- Job: keep the foot of a 55 kg battery in place on the steel deck of a driverless truck. A separate clamp holds the top.
- Datum: middle of the battery's front face, at deck level. The battery is 195 mm wide and 205 mm deep.
- The deck has two tapped M6 holes, 45 mm to each side of the datum and 10.5 mm in front of it.
- The battery is drawn out forwards for service, so this part must come off from the front and above.
- Room: at the left front corner the hood's inner face is an arc of 86 mm radius about a point 50 mm left of the datum and 57 mm behind it.
- Load: an emergency stop at up to 4 m/s² pushes the battery forwards with 220 N, about half of it at the foot.
- 300 a year.

About 110 N at the foot is little, so the part only has to be stiff, cheap and quick to remove. One flat piece of 10 mm S355, laser-cut, drilled and powder-coated, does that with no bends or welds.

It is a shallow U. A bar 18 mm deep lies across the battery's front, and an 11 mm wide arm reaches back along each side. The opening is 198 mm wide, which leaves 1.5 mm of play at the front and at each side, so the cradle slides round the standing battery without jamming on paint.

Two 6.6 mm holes, 90 mm apart, take M6 screws from above. With both out, the way forward is free.

The front corners are cut to arcs of 82 mm radius, the left one about the centre of the hood's arc and the right one its mirror image. A square corner would lie about 97 mm from the centre of the hood's 86 mm arc and foul it; the arc leaves 4 mm to the hood.

A straight slant would clear the hood too, but with the same 4 mm left there it would pass only 4.0 mm from the opening's inner corner. Each arm would then hang on a 4 mm neck, which about 225 N sideways at the arm's end would bend for good. The arc leaves 5.7 mm of steel at the neck, which takes over 400 N.

The part in build123d (millimetres):

```python
"""Battery cradle. The origin is at deck level, 1.5 mm in front of the battery's front face."""

from build123d import *

SIDES = (-1, 1)
CLEAR = {3: 3.4, 4: 4.5, 5: 5.5, 6: 6.6, 8: 9, 10: 11, 12: 13.5}
BATTERY = (195, 205, 560)
CRADLE_T = 10
BATTERY_PLAY = 1.5
CRADLE_W = 18
CRADLE_SCREW_X = 45
HOOD_ARC_AT = (50, 57)  # centre of the hood's arc, to the side of the battery front's middle and behind it
CORNER_R = 82  # 4 inside the hood


def mirrored(half):
    """A closed outline from its right half."""
    return half + [(-x, y) for x, y in reversed(half) if x]


def outline(points, radii=None, plane=Plane.XY):
    """A sketch through the points, with the corners rounded that radii names by their number."""
    with BuildSketch(plane) as sketch:
        area = sum(a[0] * b[1] - a[1] * b[0] for a, b in zip(points, points[1:] + points[:1]))
        Polygon(*(points if area > 0 else points[::-1]), align=None)
        for k, radius in (radii or {}).items():
            fillet(sketch.vertices().sort_by_distance((*points[k], 0))[0], radius)
    return sketch.sketch


x = BATTERY[0] / 2 + BATTERY_PLAY
with BuildPart() as cradle:
    extrude(outline(mirrored([(x + 11, -CRADLE_W), (x + 11, 40), (x, 40), (x, 0)])), CRADLE_T)
    with BuildSketch():
        with Locations((0, HOOD_ARC_AT[1] + BATTERY_PLAY)):
            SlotCenterToCenter(2 * HOOD_ARC_AT[0], 2 * CORNER_R)  # its round ends cut the front corners
    extrude(amount=CRADLE_T, mode=Mode.INTERSECT)
    with Locations(*[(s * CRADLE_SCREW_X, -CRADLE_W / 2) for s in SIDES]):
        Hole(CLEAR[6] / 2)

result = cradle.part
```
